Design the hollow rod of an electric cylinder. It carries thrust from the piston to the rod end, and the ball screw turns inside it. Distances run forward from the floor of the piston's socket.
- Piston: socket 18 mm deep, threaded M16 × 1, with a 13 bore through its floor.
- Rod end: an M14 × 1 plug, 16 long, whose collar seats at 164.
- Screw: 12 across. A 12.8 bush on its tip slides inside the rod, between 9 and 116.
- Outside: a polymer bush with a 16.03 bore and a polyurethane wiper run on the rod between 40 and 162.
- Thrust 300 N, push and pull; the load has its own guide.
- Up to 150 mm/s, with no regreasing.
- Indoors, 0 to 40 °C, with the front of the rod exposed.
- 1,500 a year.

A 16 × 1.5 drawn tube suits both threads: M16 × 1 fits its outside, and its 13 bore is the core size for M14 × 1. The bore also leaves 0.2 mm in diameter round the screw's tip bush. I use stainless 304 because the running surface lies bare outside the wiper, and this steel needs no plating there.

- **Length:** 164, from the socket's floor to the rod end's collar.
- **Rear thread:** 20 long, so it fills the 18 mm socket. This part stays at 16.
- **Running length:** from 20 to the front end the tube is ground to 15.95 and polished. That covers the whole path of bush and wiper, and leaves 0.08 of clearance in the bush.
- **Front thread:** 18 deep, 2 more than the plug, so the collar seats before the plug runs out of thread.

The weakest section is the root of the rear thread, about 14.8 over 13, or 39 mm². Thrust gives 300 / 39 = 8 MPa, so the threads and the screw set the wall, not the load.

The model, in CadQuery:

```python
"""Rod."""

import cadquery as cq

STROKE = 100
OUT = 2
LENGTH, REAR_L, FRONT_L = 122 + STROKE, 26.5, 23
FRONT_X = LENGTH - FRONT_L
BARREL_L = FRONT_X - REAR_L
SPIGOT_L = 3
BUMPER_T = 3
BUMPER_SUNK = 1.5
TUBE_D, ROD_D, ROD_BORE, SHOULDER_OUT = 16, 15.95, 13, 26
NECK_L = 6.5
COLLAR_T = 1
PLUG_D = 14
PLUG_L = 16
ROD_IN = 18
NUT_L = 24
PROUD = SPIGOT_L + BUMPER_T - BUMPER_SUNK
NUT_X = REAR_L + PROUD + OUT
PISTON_X = NUT_X + NUT_L
PISTON_L = BARREL_L - 2 * PROUD - STROKE - NUT_L
ROD_X = PISTON_X + PISTON_L - ROD_IN
ROD_END_X = LENGTH + SHOULDER_OUT + OUT - NECK_L - COLLAR_T
ROD_L = ROD_END_X - ROD_X

result = (
    cq.Workplane("XY")
    .circle(TUBE_D / 2)
    .extrude(ROD_IN + 2)
    .faces(">Z")
    .workplane()
    .circle(ROD_D / 2)
    .extrude(ROD_L - ROD_IN - 2)
    .faces("<Z or >Z")
    .edges()
    .chamfer(0.3)
    .faces(">Z")
    .workplane()
    .hole(ROD_BORE)
    .faces(">Z")
    .workplane()
    .hole(PLUG_D, PLUG_L + 2)
)
```
